This is the body of a closed 15 kW motor without a fan. It holds the stator, joins two end brackets and sheds the heat.

Distances run back from its front face; x is across, y up from the shaft.
- Bracket faces 350 mm apart; spigots 199.96 mm across, 10 long. Each bracket has four M10 screws, entering up to 20.5 mm, at (56, 99) and its three quarter-turns
- Steel stator 200.3 h6, from 56 to 286 mm; must stay tight at 110 °C
- Two M8 dog-point screws from below, at 111 and 231 mm, right through the wall and set in thread sealant
- On top, centred at 314 mm: a 43.9 mm bush and four M4 screws on a 44.45 mm square, entering 6.2 mm. They hold a box whose gasket needs a flat 61 mm wide, from 270 to 348 mm
- Two M10 lifting eyes on top, shanks 18 mm
- M12 screw heads on the diagonals at radius 117.5 must stay reachable
- Torque 224 N m; 1.4 kN at the rear bearing
- Fits a 225 mm square; sealed inside
- 2,000 a year

One section runs the full length, so I extrude it in 6063-T6, saw it, and bore it from both ends. The outline is a cross 220 mm over its arms. The arms give metal for the M10 threads, 24 mm deep, and the cut-back corners clear the M12 heads.

Each side has 13 cooling grooves at 8 mm pitch, 5 to 13 mm deep. None goes inside radius 105, which keeps 5 mm of wall over the 200 H7 bore. That bore gives 0.225 to 0.3 mm of interference on the stator. At 110 °C aluminium outgrows steel by 0.2 mm, so the fit still holds. A 198.6 mm collar stops the stack at 286 mm.

The wall is only 10 mm thick on the centre line, too thin for the lifting eyes. At 57.5 mm to the side it is 28 mm, and there the 20.5 mm threads stay blind. The M4 threads are blind too, so neither opens a leak.

The model, in FreeCAD:

```python
"""Frame. Its front face lies at z = 0 and it runs back to z = -350; x is across, y up.

FRAME_FRONT, STACK_FRONT, STACK_REAR, LOCK_SCREWS, POWER_X and the first number of each eyebolt are places along the shaft,
counted from the motor's mounting face, 39 mm ahead of the frame. on_top takes such a place, and one across.
"""

import math
import FreeCAD as App
import Part
from FreeCAD import Vector

SIDE = 220
ARM = 67  # half width of each arm
WAIST_R = 106
BEAD = (83.5, 71)  # outer corner of the bead at the root of each side ledge
PINWHEEL = [(56, 99), (-99, 56), (-56, -99), (99, -56)]  # M10 bracket screws, one in each arm
BRACKET_SCREW = 10
FRAME_FRONT, FRAME_L = -39, 350
FRAME_BORE = 200
COLLAR_BORE = 198.6  # the stator stops on the collar
GROOVES, GROOVE_PITCH, GROOVE_W, GROOVE_DEEP, FIRST_GROOVE = 13, 8, 4.5, 13, -39
ROOT_R = 105  # no groove goes inside this circle
TOP_SLOTS, SLOT_DEEP = [(33, 42), (-39, -33), (-48, -42)], 10
FIN_R = 1
EYEBOLTS = [(-233, 57.5, 32), (-162, -57.5, 8)]  # place along the shaft, place across, angle of the ring
LEAD_HOLE = 44
FRAME_THREAD, EYE_THREAD, BOX_THREAD = 24, 20.5, 7.5  # depths
SPIGOT_L = 10
LEAD_IN = 0.8
STACK_FRONT, SHEETS, SHEET_T = -95, 460, 0.5
STACK_L = SHEETS * SHEET_T
STACK_REAR = STACK_FRONT - STACK_L
LOCK_SCREWS = [STACK_FRONT - 55, STACK_REAR + 55]
POWER_X = -353
SHELL_32 = (57.2, 44.45, 4.4, 3.2, 50.8, 22.2, 48.4, 8)
PITCH = {3: 0.5, 4: 0.7, 5: 0.8, 6: 1, 8: 1.25, 10: 1.5}


def square(pitch):
    return [(a * pitch / 2, b * pitch / 2) for a, b in ((1, 1), (-1, 1), (-1, -1), (1, -1))]


POWER_SCREWS = square(SHELL_32[1])


def turned(points):
    """The closed outline of (radius, z) points, revolved about z."""
    outline = Part.makePolygon([Vector(radius, 0, z) for radius, z in points + points[:1]])
    return Part.Face(outline).revolve(Vector(0, 0, 0), Vector(0, 0, 1), 360)


def tapped_hole(size, depth):
    """A blind thread down from z = 0, with the tap drill's run-out and point under it."""
    core, drilled = (size - PITCH[size]) / 2, depth + 2 * PITCH[size]
    return turned([(0, 0), (size / 2, 0), (size / 2, -depth), (core, -depth), (core, -drilled), (0, -drilled - 0.6 * core)])


def on_face(x, y, z, way=1):
    """A place on a face square to z that looks along +z, or along -z."""
    return App.Placement(Vector(x, y, z), App.Rotation(Vector(1, 0, 0), 0 if way > 0 else 180))


def on_top(x, y):
    return App.Placement(Vector(y, SIDE / 2, x - FRAME_FRONT), App.Rotation(Vector(1, 0, 0), -90))


def bar(x, y, width, height):
    """A box as long as the frame, centred on (x, y)."""
    return Part.makeBox(width, height, FRAME_L, Vector(x - width / 2, y - height / 2, -FRAME_L))


def cross():
    body = bar(0, 0, SIDE, 2 * ARM).multiFuse([
        bar(0, 0, 2 * ARM, SIDE),
        Part.makeCylinder(WAIST_R, FRAME_L, Vector(0, 0, -FRAME_L)),
        bar(0, 0, 2 * BEAD[0], 2 * BEAD[1]),
    ])
    return body.removeSplitter()


def finned_body():
    slots = []
    for side in (1, -1):
        for k in range(GROOVES):
            y = FIRST_GROOVE + k * GROOVE_PITCH
            floor = max(math.sqrt(ROOT_R**2 - max(abs(y) - GROOVE_W / 2, 0) ** 2), SIDE / 2 - GROOVE_DEEP)
            slots.append(bar(side * SIDE / 2, side * y, SIDE - 2 * floor, GROOVE_W))
        for a, b in TOP_SLOTS:
            slots.append(bar(side * (a + b) / 2, side * SIDE / 2, b - a, 2 * SLOT_DEEP))
    body = cross().cut(slots)
    return body.makeFillet(FIN_R, [e for e in body.Edges if e.BoundBox.ZLength > FRAME_L / 2])


STATOR_STOP, STOP_RAMP, REAR_SEAT_L = STACK_REAR - FRAME_FRONT, 1.5, SPIGOT_L + 1

r, collar = FRAME_BORE / 2, COLLAR_BORE / 2
bore = turned([(0, 0), (r + LEAD_IN, 0), (r, -2 * LEAD_IN), (r, STATOR_STOP), (collar, STATOR_STOP - STOP_RAMP), (collar, REAR_SEAT_L - FRAME_L),
               (r, REAR_SEAT_L - FRAME_L), (r, 2 * LEAD_IN - FRAME_L), (r + LEAD_IN, -FRAME_L), (0, -FRAME_L)])

holes = []
for z, way in ((0, 1), (-FRAME_L, -1)):
    for x, y in PINWHEEL:
        holes.append(tapped_hole(BRACKET_SCREW, FRAME_THREAD).transformed(on_face(x, y, z, way).toMatrix()))
for x, y, _ in EYEBOLTS:
    holes.append(tapped_hole(10, EYE_THREAD).transformed(on_top(x, y).toMatrix()))
for x, y in POWER_SCREWS:
    holes.append(tapped_hole(4, BOX_THREAD).transformed(on_top(POWER_X + x, y).toMatrix()))
holes.append(Part.makeCylinder(LEAD_HOLE / 2, SIDE / 4, Vector(0, SIDE / 2, POWER_X - FRAME_FRONT), Vector(0, -1, 0)))
for x in LOCK_SCREWS:
    holes.append(Part.makeCylinder(8 / 2, SIDE / 4, Vector(0, -SIDE / 2, x - FRAME_FRONT), Vector(0, 1, 0)))

result = finned_body().cut(bore).cut(holes)
Part.show(result)
```
